A touch screen sits in a cut-out of a robot's sloping sheet roof, with its rim outside on a foam gasket. One of these parts at each side holds it from inside.
- Screen body: 240 wide, 162 high, 0.9 kg. Its back has M4 threads, 9 deep, 104 mm either side of the centre and 45 above and below it.
- The roof's underside must end up 22.8 mm forward of the screen's back. The gasket is then squeezed from 3 mm to 2, which keeps spills out.
- The squeeze must not depend on how hard the screws are tightened.
- Room: out to 150 mm from the screen's centre, where cables run, and 20 mm behind its back.
- Fitted by hand from inside the bay.
- 600 a year.

The gasket needs a fixed squeeze, so the clamp works as a spacer. One flange lies on the screen's back, the web runs forward past the body, and a 14 mm foot bears on the roof's underside. The step between the two faces is 22.8 mm. When the flange lies flat on the screen, the gasket is at 2 mm, and more torque changes little.

The web's inner face stands 20 mm outside the screws, 4 mm clear of the body, and the foot ends 138 mm from the centre, short of the cables. At 120 mm long, the clamp takes both screws of its side through 4.5 mm holes 90 apart and spreads the pressure along the cut-out's edge.

It is a Z of 1.5 mm DC01, laser cut with two bends and zinc plated, since nobody sees it. It is symmetrical about its middle, so the same piece turned round serves the other side.

The model, in build123d:

```python
"""Screen clamp. The origin lies on the screen's back, midway between the clamp's two screws and 104 mm from the screen's centre; x points outward and z forward, to the roof."""

from build123d import *

THIN = 1.2
SHEET = 1.5
CLEAR = {3: 3.4, 4: 4.5, 5: 5.5, 6: 6.6, 8: 9}  # screw holes, ISO 273
SCREEN_BODY = (240, 162)
SCREEN_DEPTH = 26
GASKET_GAP = 2
CLAMP_SCREW, CLAMP_L, CLAMP_FOOT = (104, 45), 120, 14
Z = Vector(0, 0, 1)


def bent(plane, corners, t, r=None):
    """Section of bent sheet: the corners lie on one face, and the metal is to their left."""
    r, near = r or t, [Vector(p) for p in corners]
    ways = [(b - a).normalized() for a, b in zip(near, near[1:])]
    lefts = [Z.cross(w) for w in ways]
    far = [p + (a + b) * (t / (1 + a.dot(b))) for p, a, b in zip(near, [lefts[0], *lefts], [*lefts, lefts[-1]])]
    outside = [a.cross(b).Z > 0 for a, b in zip(ways, ways[1:])]
    with BuildSketch(plane) as profile:
        with BuildLine():
            FilletPolyline(*near, radius=[r + t * o for o in outside])
            FilletPolyline(*far, radius=[r + t * (not o) for o in outside])
            Line(near[0], far[0])
            Line(near[-1], far[-1])
        make_face()
    return profile.sketch


step, rise = SCREEN_BODY[0] / 2 + 4 - CLAMP_SCREW[0], SCREEN_DEPTH - GASKET_GAP - THIN
with BuildPart() as clamp:
    extrude(bent(Plane.XZ, [(step + CLAMP_FOOT, rise), (step, rise), (step, 0), (-8, 0)], SHEET), amount=CLAMP_L / 2, both=True)
    with Locations((0, CLAMP_SCREW[1]), (0, -CLAMP_SCREW[1])):
        Hole(CLEAR[4] / 2)

result = clamp.part
```
